The outer boom tube is 160 x 130 with an 8 wall and 16 corner radii. Near its open end a nylon pad, 80 x 60, sits inside each of the four walls and guides the sliding inner tube.

Each pad's middle is 40 from the tube's end. Four M8 screws hold it from outside, spaced 50 along and 30 across. When the boom is run out with a load, a pad presses on its wall with up to 18 kN, and the wall alone is too weak in bending. Design a local reinforcement for the outside, the same piece on all four walls if you can.

Limits: a collar is welded on the tube's end face and stands out past the walls, 4 on top, 5 at the sides and 22 below, and a hydraulic cylinder passes 20 above the top wall, so screw heads count. We'll need 480 a year.

What the wall lacks is thickness under the pad, so a flat doubler is enough. Welded all round, 4 mm on top of 8 mm makes 12, and bending strength goes with the square: (12 / 8)² = 2.25 times at best. With a button head on it the stack stays under 10 high, half of what the cylinder leaves.

The weld ties the plate only at its rim, so the gain is less than 2.25. The lower wall takes the 18 kN. Taken as hinged at its corners, 122 apart, it bears 18,000 x (122 / 4 - 60 / 8) = 414,000 N mm. If only the 80 along the pad carry that, the bare wall sees 414,000 / (80 x 8² / 6) = 485 MPa, and S355 yields at 355. Quite loose, plate and wall would share the load by the cubes of their thickness. The gain would be (8³ + 4³) / 8³ = 1.125 times, which leaves 431 MPa: too much.

So the seams along the plate's long edges, 95 apart, have to work. Between them the plate must stretch as much as the wall's outside does on average. The bending there falls from 414,000 in the middle to 121,500 at the seams and averages 307,000 N mm, so the plate pulls with 307,000 x 4 x 4 / (12³ / 12) = 34,100 N. Its middle lies 6 from the wall's, which takes 205,000 N mm off the 414,000. Of the 209,000 left the wall bears 209,000 / 1.125 = 186,000. That makes 186,000 / (80 x 8² / 6) + 34,100 / (80 x 8) = 271 MPa, a gain of 1.8 times. Across the screw holes, which leave 62 of the 80, the same sum gives 305 MPa. The wall holds.

The narrow walls are flat over 130 - 2 x 16 = 98. At 95 wide the plate fits them and also the wider ones, so one piece serves all four.

It is 150 long and not centred on the pad. Toward the mouth it stops 2 short of the tube's end. The other way it reaches 112 past the pad's middle, to spread the load into plain wall.

The gap of 2 is too narrow for the collar's fillet and the plate's own. One seam has to fill it and join plate, tube and collar, so the collar is only tacked until the plate is on. With a square edge on the plate it would lie in a slot 2 wide and 4 deep, and would hardly reach the tube. So that edge has a bevel of 3 x 45° on its outer side, which opens the slot to 5 at the top.

It is laser-cut from S355, like the tube, with 4 mm corner radii and four 9 mm holes for the pad's screws. The bevel is milled afterwards.

CAD program (build123d, mm):

```python
"""Mouth plate. Doubles a wall of the outer tube over a mouth pad.

The origin lies on the wall's outside, over the pad's middle; x points to the tube's end, z outward.
"""

from build123d import *

CLEAR = {3: 3.4, 4: 4.5, 5: 5.5, 6: 6.6, 8: 9, 10: 11, 12: 13.5, 16: 17.5}
OUTER_TO = 1210
PAD_HOLES = (50, 30)
MOUTH_PAD_AT = 1170
MOUTH_PLATE_L, MOUTH_PLATE_W, MOUTH_PLATE_T = 150, 95, 4
MOUTH_BEVEL = 3  # at 45 degrees, for the seam that joins plate, tube and collar
SIDES = (-1, 1)  # both ways from the pad's middle


def pierce(diameter, points):
    """Round holes in the sketch at hand."""
    with Locations(*points):
        Circle(diameter / 2, mode=Mode.SUBTRACT)


PAD_SCREWS = [(x * PAD_HOLES[0] / 2, y * PAD_HOLES[1] / 2) for x in SIDES for y in SIDES]

with BuildPart() as plate:
    with BuildSketch():
        with Locations((OUTER_TO - MOUTH_PAD_AT - 2, 0)):
            RectangleRounded(MOUTH_PLATE_L, MOUTH_PLATE_W, 4, align=(Align.MAX, Align.CENTER))
        pierce(CLEAR[8], PAD_SCREWS)
    extrude(amount=MOUTH_PLATE_T)
    # The bevel is cut with a wedge: a chamfer would run on round the corners.
    with BuildSketch(Plane.XZ):
        with Locations((OUTER_TO - MOUTH_PAD_AT - 2, MOUTH_PLATE_T)):
            Polygon((-MOUTH_BEVEL - 1, 1), (1, -MOUTH_BEVEL - 1), (1, 1), align=None)
    extrude(amount=MOUTH_PLATE_W, both=True, mode=Mode.SUBTRACT)

result = plate.part
```
